A cable plug's male pin, 1.32 to 1.37 mm across, has to make contact with the live conductor of a vacuum feedthrough. Design the female contact.

Its rear face seats on the conductor's shoulder, which is the datum. From there a spigot 1.42 mm across reaches 1.5 mm into the contact, and the two are laser-welded. The mouth is at 9.5 mm. The outside is 2.1 mm by the connector standard, and a ceramic bore of 2.55 mm surrounds it.

It carries 3 A and must hold the smallest pin with at least 0.56 N when the pin is withdrawn. Plugging may load it with 27 N along the axis. With the plug off, it is baked at 450 °C and must still grip afterwards. It doesn't go through the brazing furnace. Make 2,000 a year.

The bake rules out beryllium copper, which would soften. Cold-drawn alloy 625 keeps about 700 MPa of yield.

The part is a turned tube, drilled from both ends, with a 1.45 mm bore. One saw cut, 0.8 mm wide and 8 mm deep, makes two fingers and leaves 1.5 mm of whole tube round the spigot. At the mouth a land narrows the bore to 1.2 mm, with a 0.25 mm lead-in chamfer for the pin.

The pin bears on the slit's edges and moves each finger 0.085 to 0.12 mm. At about 26 N/mm that is 2 to 3 N per finger. Wedging between the edges adds about a third, so the smallest pin needs some 1.2 N to withdraw at a friction of 0.2. Bending reaches 430 MPa. The long slit earns its place: at 5 mm the same movement would give 430 × (7.5 / 4.5)² = 1,190 MPa, far past yield.

The fingers are gold-plated after welding.

CAD program (FreeCAD, mm):

```python
"""Socket contact. A slit tube: two spring fingers, which the plug's pin spreads at their tips."""

import FreeCAD as App
import Part
from FreeCAD import Vector

BREAK = 0.1
SOCKET_D = 2.1
SOCKET_L, SOCKET_BORE, SOCKET_LEAD = 9.5, 1.45, 0.25
FINGER_L, SLIT_W = 8, 0.8
CONTACT_BORE, CONTACT_L = 1.2, 0.7  # under the plug pin's size, so that the fingers press on it
PIN_D = 2.4


def half_section(*corners):
    """Outline of a round piece from (diameter, z) corners."""
    return [Vector(d / 2, 0, z) for d, z in corners]


land_at = SOCKET_L - CONTACT_L
outline = half_section(
    (SOCKET_BORE, 0), (SOCKET_D, 0), (SOCKET_D, SOCKET_L),
    (CONTACT_BORE + 2 * SOCKET_LEAD, SOCKET_L), (CONTACT_BORE, SOCKET_L - SOCKET_LEAD),
    (CONTACT_BORE, land_at), (SOCKET_BORE, land_at - BREAK))
profile = Part.Face(Part.makePolygon(outline + outline[:1]))
socket = profile.revolve(Vector(0, 0, 0), Vector(0, 0, 1), 360)

slit = Part.makeBox(SLIT_W, PIN_D, FINGER_L, Vector(-SLIT_W / 2, -PIN_D / 2, SOCKET_L - FINGER_L))
socket = socket.cut(slit)

result = socket
Part.show(result)
```
